We need the pinion that sits on a small DC motor in a toy car, 240,000 of them a year.

Measured along the shaft from the housing's middle plane: the motor's face is at 14.2, its boss ends at 15.8, a housing wall ends at 16.3, and the shaft's tip is at 20.2. The shaft is 2.0 mm thick and knurled. The pinion drives an acetal gear of 44 teeth, module 0.4, shifted −0.42, whose axis is 10.8 mm away and whose teeth lie from 16.9 to 19.1. Ratio 4.4:1.

The motor turns at 13,000 rpm and gives 0.0013 N m at most. It reverses hard and often, so the pinion must never creep on its shaft.

The ratio sets 10 teeth. So few would be undercut in standard form; a shift of about 0.41 avoids that, and 0.42 also matches the mating gear on 10.8 mm centres. The tip diameter is 5.0 mm.

It is moulded in nylon, which runs well on the acetal gear and can stretch over a knurl. The bore is 0.06 mm tight on the shaft over 2.8 mm, after a 0.2 mm lead-in at the motor's end, where the shaft enters. About 0.6 mm of material is left between shaft and tooth root, and 0.46 mm at the mouth of the lead-in, the ring's thinnest place.

It runs from 16.6 to the shaft's tip at 20.2. That clears the wall by 0.3 mm and overlaps the gear at both ends. Tooth load is only 0.0013 / 0.002 = 0.65 N, so the grip on the shaft decides the length, not the teeth. The pin gate is on the outer face.

The model, in FreeCAD:

```python
"""Drive pinion."""

import math
import FreeCAD as App
import Part
from FreeCAD import Vector

DRAFT = 0.6
SLOPE = math.tan(math.radians(DRAFT))
PRESSURE_ANGLE = math.radians(20)
FIRST_MODULE = 0.4
PINION_T = 10
SHIFT = 0.42
PINION_Y, PINION_W = 16.6, 3.6
MOTOR_SHAFT = 2


def polar(radius, angle):
    return radius * math.cos(math.radians(angle)), radius * math.sin(math.radians(angle))


def toothed(teeth, module, z, shift=0.0, backlash=0.2, tip=1.0, root=1.25):
    """An involute gear's outline at height z, with its first tooth on +x; backlash, tip and root are in modules."""
    pitch_r = module * teeth / 2
    base_r, tip_r, root_r = pitch_r * math.cos(PRESSURE_ANGLE), pitch_r + module * (tip + shift), pitch_r - module * (root - shift)
    foot_r = max(base_r, root_r)
    mid_r = 0.6 * foot_r + 0.4 * tip_r

    def flank(radius, side, k):
        roll = math.acos(min(base_r / radius, 1))
        half = (math.pi / 2 + 2 * shift * math.tan(PRESSURE_ANGLE) - backlash / 2) / teeth + math.tan(PRESSURE_ANGLE) - PRESSURE_ANGLE - math.tan(roll) + roll
        return Vector(*polar(radius, k * 360 / teeth + side * math.degrees(half)), z)

    edges = []
    for k in range(teeth):
        if foot_r > root_r:
            edges.append(Part.LineSegment(flank(root_r, -1, k), flank(foot_r, -1, k)).toShape())
        edges.append(Part.Arc(*(flank(r, -1, k) for r in (foot_r, mid_r, tip_r))).toShape())
        edges.append(Part.LineSegment(flank(tip_r, -1, k), flank(tip_r, 1, k)).toShape())
        edges.append(Part.Arc(*(flank(r, 1, k) for r in (tip_r, mid_r, foot_r))).toShape())
        if foot_r > root_r:
            edges.append(Part.LineSegment(flank(foot_r, 1, k), flank(root_r, 1, k)).toShape())
        edges.append(Part.LineSegment(flank(root_r, 1, k), flank(root_r, -1, (k + 1) % teeth)).toShape())
    return Part.Face(Part.Wire(edges))


def gear_bore(start, end):
    """0.06 tight on a motor's shaft over its first 3 mm, and drafted beyond."""
    tight = MOTOR_SHAFT / 2 - 0.03
    beyond = end - start - 3
    lead_in = Part.makeCone(tight + 0.2, tight, 0.2, Vector(0, 0, start))
    hold = Part.makeCylinder(tight, 2.8, Vector(0, 0, start + 0.2))
    drafted = Part.makeCone(tight, tight + SLOPE * beyond, beyond, Vector(0, 0, start + 3))
    return lead_in.multiFuse([hold, drafted])


def make_drive_pinion():
    outline = toothed(PINION_T, FIRST_MODULE, PINION_Y, SHIFT, tip=0.82, root=1.35)
    gear = outline.extrude(Vector(0, 0, PINION_W))
    return gear.cut(gear_bore(PINION_Y, PINION_Y + PINION_W)).removeSplitter()


result = make_drive_pinion()
Part.show(result)
```
